Three stacked equipment cases on a mobile robot each need a floor, 36 a year in all, that carries two units of together up to 17 kg while the machine drives over rough ground. The case's side walls are 722 mm apart inside and 274 mm deep; from the middle of the case's front, M6 bolts to the part below pass at ±337.5 mm and 70 and 220 mm back, the units' 5.5 mm fixing holes lie at ±30 and ±290 mm and 75 and 235 mm back, and an earth lug sits at 0 and 255 mm. The underside lies on what is below: in the lowest case only a plinth's 50 mm wide rails along the front and both sides, with the middle and the rear edge free; in the next a flat lid; in the top one two 80 mm wide rails that run across under the bolts. In one case the units slide out sideways through an opening that starts 28 mm above the underside.

I use one floor for all three cases, since their width, depth and fixing points agree. It is 3 mm DC01, laser-cut and bent twice.

The two sides turn up as 26 mm lips. They give a broad face to weld to the thin case walls and stiffen the floor from front to back. At 26 mm they stay 2 mm below the opening through which units slide out. Outside, the lips are 722 mm apart, so they locate the floor between the walls.

In the lowest case the sheet bridges 625 mm between the side rails. Taken as a strip on those two rails alone, it is bent with 12.7 N m by 17 kg on the eight unit points and with 3.1 N m by its own 4 kg, 15.8 N m in all. Across two stud holes its section is 260 x 3² / 6 = 390 mm³, which gives 40 MPa, and 121 MPa in a jolt of 3 g; DC01 yields at 140 MPa or more. At rest it sags by less than 5 mm, into the open plinth.

The underside has to stay flat. The eight unit points and the earth point are therefore 5 mm holes for clinch studs, whose heads finish flush, and nuts go on from above where a hand can reach. The four 6.6 mm holes for the stacking bolts lie close to the lips, outside the units. The sheet is 270 mm deep and starts 4 mm behind the case's front, which clears the front wall.

The part in FreeCAD (millimetres):

```python
"""Case floor."""

import FreeCAD as App
import Part
from FreeCAD import Vector

CLEAR = {3: 3.4, 4: 4.5, 5: 5.5, 6: 6.6, 8: 9, 10: 11, 12: 13.5, 16: 17.5, 20: 22}  # ISO 273 medium


def grid(us, vs):
    return [(u, v) for u in us for v in vs]


def both(size):
    return -size, size


def trough(half, front, back, low, high, r):
    """A block from -half to half in x, its two lower edges along y rounded."""
    block = Part.makeBox(2 * half, back - front, high - low, Vector(-half, front, low))
    edges = [e for e in block.Edges
             if abs(e.CenterOfMass.z - low) < 1e-6 and abs(abs(e.CenterOfMass.x) - half) < 1e-6]
    return block.makeFillet(r, edges)


def drill(shape, points, d, low, high):
    """Drills through the sheet that lies between two heights."""
    return shape.cut([Part.makeCylinder(d / 2, high - low + 2, Vector(x, y, low - 1)) for x, y in points])


CAB, CAB_FRONT, CAB_SPLIT, CAB_T, SHELF_T, SHELF_LIP = 725, 280, 555, 1.5, 3, 26
CAB_HALF = CAB / 2
PLINTH_W = 50
FRONT_DEPTH = CAB_SPLIT - CAB_FRONT
STACK_X, STACK_YS = CAB_HALF - PLINTH_W / 2, (142.5, 292.5)  # the bolts that stack the cases: sideways from the middle, and forward from a line CAB_HALF behind the case's front
STACK_HOLES = grid(both(STACK_X), [CAB_HALF - y for y in STACK_YS])  # from the middle of the case's front
BAY_X = 160
BAY_HOLES = grid(both(130), (75, 235))
CASE_EARTH = (0, 255)
CASE_STUDS = [(x + u, v) for x in both(BAY_X) for u, v in BAY_HOLES] + [CASE_EARTH]


def shelf(depth):
    """A shelf whose lips turn up inside a cabinet's sides; z = 0 is its outer face."""
    half = CAB_HALF - CAB_T
    front, back = 4, depth - 1
    outer = trough(half, front, back, 0, SHELF_LIP, 2 * SHELF_T)
    inner = trough(half - SHELF_T, front - 1, back + 1, SHELF_T, SHELF_LIP + 1, SHELF_T)
    return outer.cut(inner)


def make_case_floor():
    floor = shelf(FRONT_DEPTH)
    floor = drill(floor, STACK_HOLES, CLEAR[6], 0, SHELF_T)
    floor = drill(floor, CASE_STUDS, 5, 0, SHELF_T)
    return floor.removeSplitter()


result = make_case_floor()
Part.show(result)
```
